A guard over a mowing head has a rear cross member, a channel 52 mm wide and 22 mm high that is open below, and each end of it stops 6 mm short of a 4 mm side cheek; this part joins the two so that the cheek can be taken off. Two M8 screws, 16 mm long, come in through the cheek 17 mm below the channel's top, at 14 and 69 mm ahead of its rear face, and the cheek is flat only from 4 mm below that top. Somebody may lean on the middle of the guard with 1 kN, half of it at each end; 600 are made a year for outdoor use.

With a 6 mm gap to fill, a 6 mm plate is spacer and nut in one. It is welded to the channel's end, and the cheek then pulls up flat against it. A nut inside the narrow channel would be hard to hold.

The plate is 81 x 23 mm. It starts level with the channel's rear face and runs 29 mm past its front, to reach the forward screw. The two screws are 55 mm apart, so the cross member cannot turn on its end. The top edge lies 4 mm below the channel's top, clear of the cheek's bend. The bottom edge hangs 5 mm below the channel and gives the weld a ledge.

The M8 threads are only 6 mm long, which is enough for 500 N in shear. I cut the tab by laser from S235, tap it and powder coat it with the guard, with the threads plugged to keep the powder out.

The model, in build123d:

```python
"""Bar tab, drawn in the guard's own frame: y points to the rear, the channel's rear face is at y = 284 and its top at z = -4."""

from math import radians, sin, tan
from build123d import *

SIDE = Plane.YZ
HOOD_HALF = 510
PLATE_T = 4
PLATE_OUT = HOOD_HALF + PLATE_T
GUARD_HALF = 508
REAR_BAR = (232, 284)
TAB_SCREWS = ((215, -21), (270, -21))


def wire(points):
    """A closed outline; a third number rounds that corner."""
    spots, ends = [Vector(p[0], p[1]) for p in points], []
    for k, p in enumerate(points):
        here, r = spots[k], p[2] if len(p) > 2 else 0
        a, b = (spots[k - 1] - here).normalized(), (spots[(k + 1) % len(spots)] - here).normalized()
        half = radians(a.get_angle(b)) / 2
        ends.append((here + a * r / tan(half), here + (a + b).normalized() * (r / sin(half) - r),
                     here + b * r / tan(half)) if r else (here,))
    edges = []
    for this, after in zip(ends, ends[1:] + ends[:1]):
        if len(this) == 3:
            edges.append(Edge.make_three_point_arc(*this))
        if (this[-1] - after[0]).length > 1e-5:
            edges.append(Edge.make_line(this[-1], after[0]))
    return Wire(edges)


def circle(d, spot=(0, 0)):
    return Wire.make_circle(d / 2, Plane((*spot, 0)))


def holes(d, spots):
    return [circle(d, spot) for spot in spots]


def box(u0, u1, v0, v1, r=0):
    return wire([(u0, v0, r), (u1, v0, r), (u1, v1, r), (u0, v1, r)])


def sketch(outline, cuts=(), on=Plane.XY):
    """A face on that plane, with its openings, that looks along the plane's normal."""
    face = Face(outline if isinstance(outline, Wire) else wire(outline), list(cuts))
    return on.location * (face if face.normal_at().Z > 0 else -face)


outline = box(TAB_SCREWS[0][0] - 12, REAR_BAR[1], -31, -2 * PLATE_T, 2)
t = PLATE_OUT - GUARD_HALF
cuts = holes(8, TAB_SCREWS)
on = SIDE

with BuildPart() as part:
    extrude(sketch(outline, cuts, on), amount=t)

result = part.part
```
